- Carries the two castors at one end of a wheeled heater and passes their load into the floor tray.
- Datum: floor, end of the heater, middle plane.
- Castors (bought): plate 77 x 67 mm, the 77 along the heater, with four M8 holes at 61.5 x 51.5 mm. Plate tops lie 100 mm above the floor, centres 70 mm from the end and 183 mm either side of the middle. The wheel trails 30 mm and swivels all round.
- Floor tray: flat underside at 114 mm, which must stay flat inside because a tank lies on it.
- The tank is held down through the tray at two points, 16 mm from the end and 80 mm either side of the middle. This part must give those fixings, 4.2 mm tapping screws, a hold. The same screws join it to the tray.
- Side cladding: inner faces 217 mm from the middle.
- Load: 1,020 N on one castor, when the full heater rests on two diagonal ones.
- Workshop floors, damp at times. 2,000 a year.

The castor bolts need room for their heads, but the tray above must stay flat. A top-hat section solves both. Its 90 mm web lies on the castor plates, and its toes meet the tray 14 mm higher. A 5.3 mm bolt head then has 12 mm of space.

I fold it from 2 mm galvanised steel, laser-cut, 433 mm long, so one piece carries both castors. With the wheel trailing along the heater, 1,020 N x 30 mm gives 31 N·m, or 340 N across the 90 mm web. Each side carries 510 N, so both toes stay pressed against the tray and the screws hardly work.

The toes are 18 mm wide with 3.5 mm pilots along their middle: four beside the castors and two under the tank's hold-downs. The 9 mm castor holes leave only 3.3 mm of metal at the ends of the web. That is the cost of setting the castors as wide as the cladding allows.

CAD program (CadQuery, mm):

```python
"""Castor bearer."""

import cadquery as cq

FACE = 220  # FACE: from the middle plane to front and back
BASE = 100
THICK = 2
THICK_PILOT = 3.5
CASTOR_HOLES = (61.5, 51.5)
CASTOR_X, CASTOR_Y = 70, 183
BEARER_W, BEARER_TOE, BEARER_SCREW, PAN_Z = 90, 18, 54, BASE + 14
SIDES = (-1, 1)
CASTOR_BOLTS = [
    (CASTOR_X + i * CASTOR_HOLES[0] / 2, s * CASTOR_Y + j * CASTOR_HOLES[1] / 2)
    for s in SIDES for i in SIDES for j in SIDES
]
SCREWS = {
    "bearer": [(CASTOR_X + i * BEARER_SCREW, s * CASTOR_Y) for s in SIDES for i in SIDES],
    "tank": [(CASTOR_X - BEARER_SCREW, s * 80) for s in SIDES],
}

left, right, toe, y = CASTOR_X - BEARER_W / 2, CASTOR_X + BEARER_W / 2, PAN_Z - THICK, FACE - 3.5

# One face of the sheet, and the other face
points = [(left - BEARER_TOE, toe), (left, toe), (left, BASE), (right, BASE), (right, toe), (right + BEARER_TOE, toe)]
other = [
    (left - BEARER_TOE, PAN_Z),
    (left + THICK, PAN_Z),
    (left + THICK, BASE + THICK),
    (right - THICK, BASE + THICK),
    (right - THICK, PAN_Z),
    (right + BEARER_TOE, PAN_Z),
]
bearer = cq.Workplane("XZ").polyline(points + other[::-1]).close().extrude(y, both=True)

# Bends: inside and outside radii
inside = [points[1], other[2], other[3], points[4]]
outside = [other[1], points[2], points[3], other[4]]
for corners, radius in ((inside, THICK), (outside, 2 * THICK)):
    bearer = (
        bearer.edges("|Y")
        .filter(lambda e: (round(e.Center().x, 3), round(e.Center().z, 3)) in corners)
        .fillet(radius)
    )

top = cq.Workplane("XY", origin=(0, 0, PAN_Z))
bearer = bearer.copyWorkplane(top).pushPoints(CASTOR_BOLTS).hole(9)
bearer = bearer.copyWorkplane(top).pushPoints(SCREWS["bearer"] + SCREWS["tank"]).hole(THICK_PILOT)

result = bearer
```
